- Connects a hanging pot rack to the ceiling; the whole rack depends on it.
- Above: a ceiling hook of 6 to 8 mm rod, already in place. The user hangs the rack on it by hand, without tools.
- Below: one finished, closed chain link, wire 3.5 mm, 13 wide inside.
- The link hangs straight under the ceiling hook's bearing point.
- Load: 184 N, with swinging.
- Kitchen air.
- 3,000 are needed a year, without press tools.

Two shapes in one rod do the job: an open bow for the ceiling hook and an eye for the link, with their centres in line so that the load hangs straight.

The bow is 25 mm inside, and its flared tip leaves an opening of about 15, easy to find with an 8 mm hook. Its side stands 15 mm off the load line, and on the inside of so tight a curve the bending stress is 1.14 times that of a straight bar, so 5 mm rod sees 1.14 x 184 x 15 / 12.3 + 9 = 265 MPa. Mild steel would be past its yield of 235. C45 is bent soft on a wire former, then hardened and tempered to about 800 MPa.

Because the link is closed, the eye stays open by 4.5 mm at the top. Under load the link lies at the bottom, away from the gap. With the chain slack, it can come out; that is the price of fitting a finished link to a hardened hook. The tips are chamfered by 0.5.

The model, in FreeCAD:

```python
"""Top hook."""

from math import cos, radians, sin

import FreeCAD as App
import Part
from FreeCAD import Vector

ROD_D, BOW_R, EYE_R, BOW_RISE = 5, 15, 8, 78
TIP_CHAMFER = 0.5
BOW_TIP, BOW_FLARE, BOW_NECK, EYE_NECK = 16, 8, 40, 60
EYE_WRAP = 290  # leaves a gap of 4.5 at the top, through which the finished link is hooked in


def sind(angle):
    return sin(radians(angle))


def cosd(angle):
    return cos(radians(angle))


def polar(at, distance, angle):
    return at + Vector(distance * cosd(angle), 0, distance * sind(angle))


def centre_line(start, heading, steps):
    """A number is a straight length, a pair is the angle (positive to the left) and radius of a bend."""
    at = start
    edges = []
    for step in steps:
        if isinstance(step, tuple):
            angle, radius = step
            middle = polar(at, 2 * radius * sind(abs(angle) / 4), heading + angle / 4)
            end = polar(at, 2 * radius * sind(abs(angle) / 2), heading + angle / 2)
            edges.append(Part.Arc(at, middle, end).toShape())
            heading += angle
        else:
            end = polar(at, step, heading)
            edges.append(Part.LineSegment(at, end).toShape())
        at = end
    return Part.Wire(edges)


def start_circle(diameter, start, heading):
    """Square to the stock where it starts."""
    normal = Vector(cosd(heading), 0, sind(heading))
    return Part.Wire(Part.Circle(start, normal, diameter / 2).toShape())


def top_hook_route():
    """From the tip over the bow and down the shank into the eye, whose centre is the origin."""
    neck = BOW_R * (2 * cosd(BOW_NECK) - 1) / sind(BOW_NECK)
    shank = BOW_RISE - 2 * BOW_R * sind(BOW_NECK) - neck * cosd(BOW_NECK) - 2 * EYE_R * sind(EYE_NECK)
    tip = Vector(BOW_R * cosd(BOW_FLARE) + BOW_TIP * sind(BOW_FLARE),
                 0,
                 BOW_RISE + BOW_R * sind(BOW_FLARE) - BOW_TIP * cosd(BOW_FLARE))
    steps = [BOW_TIP, (180 - BOW_FLARE + BOW_NECK, BOW_R), neck, (-BOW_NECK, BOW_R), shank,
             (-EYE_NECK, EYE_R), (EYE_WRAP, EYE_R)]
    return tip, 90 + BOW_FLARE, steps


def bent_wire(diameter, start, heading, steps):
    profile = start_circle(diameter, start, heading)
    return centre_line(start, heading, steps).makePipeShell([profile], True, False)


hook = bent_wire(ROD_D, *top_hook_route())
end_edges = [edge for face in hook.Faces if isinstance(face.Surface, Part.Plane) for edge in face.Edges]
hook = hook.makeChamfer(TIP_CHAMFER, end_edges)

result = hook
Part.show(result)
```
